A robot vacuum cleaner drives on two wheels that must grip smooth floors and climb 5 mm door strips, each with 0.28 N·m, 0.47 at peak, and about 15 N of load. The tyre fits a rigid plastic rim 59 mm in diameter; the wheel is 17 mm wide overall, about 72 mm over the tyre, and a fender stands at 37.3 mm from the axle. At the inboard edge the rim steps down to 56 mm over 1.5 mm, and ten grooves, 3 mm wide and 1.3 mm deep, run from the outboard edge to a web 3 mm short of the inboard face. The need is 1,000,000 a year.

Grip decides the material: natural rubber, pressed in a heated mould. It is also elastic enough to be stretched over the rim without glue.

The bore is 57.8 mm, so on the 59 mm rim it is stretched by 2% and stays tight. Friction alone might creep at peak torque, so ten ribs stand 0.55 mm into the rim's grooves: 0.47 N·m/29 mm over ten ribs is only 1.6 N each. At the inboard edge a lip hooks into the rim's step, and the ribs end against the web, so the tyre can't walk off either way.

For the door strip's edge the tread has two rows of 20 lugs, 1.8 mm deep. The rows are staggered by half a pitch, so one row has a lug down while the other has a gap, which also smooths the run on hard floors. The mould parts between the rows. Moulded at 72 mm, the tyre grows by about 1 mm in diameter as it is stretched on, and still clears the fender by 0.8 mm.

CAD program (CadQuery, mm):

```python
"""Tyre."""

import cadquery as cq

SIDES = (1, -1)
WHEEL_D = 72
WHEEL_X = (108.5, 125.5)
RIM_D = 59
LUGS = 20
LUG_DEPTH = 1.8
TYRE_KEYS, TYRE_KEY_W, TYRE_KEY_H, WHEEL_WEB, TYRE_LIP, TYRE_STRETCH = 10, 3, 1.3, 3, 1.5, 0.6


def tyre_keys(start, end, play=0):
    """Ribs in the tyre and grooves in the rim, which carry the torque."""
    inner, outer = RIM_D / 2 - TYRE_KEY_H + play, RIM_D / 2 + 1
    return (
        cq.Workplane("XY", origin=(0, 0, start))
        .polarArray((inner + outer) / 2, 0, 360, TYRE_KEYS)
        .rect(outer - inner, TYRE_KEY_W - 2 * play)
        .extrude(end - start)
    )


half, r = (WHEEL_X[1] - WHEEL_X[0]) / 2, WHEEL_D / 2
bore, lip = RIM_D / 2 - TYRE_STRETCH, RIM_D / 2 - TYRE_LIP - TYRE_STRETCH
shoulder = 1.2

# Its lip hooks over the rim's shoulder, and its keys end against the web: it can't walk off either way
tyre = (
    cq.Workplane("XZ")
    .moveTo(lip, -half)
    .lineTo(r - shoulder, -half)
    .tangentArcPoint((r, shoulder - half), relative=False)
    .lineTo(r, half - shoulder)
    .tangentArcPoint((r - shoulder, half), relative=False)
    .lineTo(bore, half)
    .lineTo(bore, TYRE_LIP - half)
    .lineTo(lip, TYRE_LIP - half)
    .close()
    .revolve(360, (0, 0, 0), (0, 1, 0))
)
tyre = tyre.union(tyre_keys(WHEEL_WEB - half + 0.1, half, 0.15))

for s in SIDES:
    gap = (
        cq.Workplane("XY", origin=(0, 0, s * 0.3))
        .polyline([(-LUG_DEPTH, -2.1), (1, -2.9), (1, 2.9), (-LUG_DEPTH, 2.1)])
        .close()
        .extrude(s * (half + 0.7))
        .val()
    )
    gaps = (
        cq.Workplane("XY")
        .polarArray(r, 360 / LUGS * 0.25 * s, 360, LUGS)
        .eachpoint(lambda loc: gap.moved(loc))
    )
    tyre = tyre.cut(gaps)

result = tyre
```
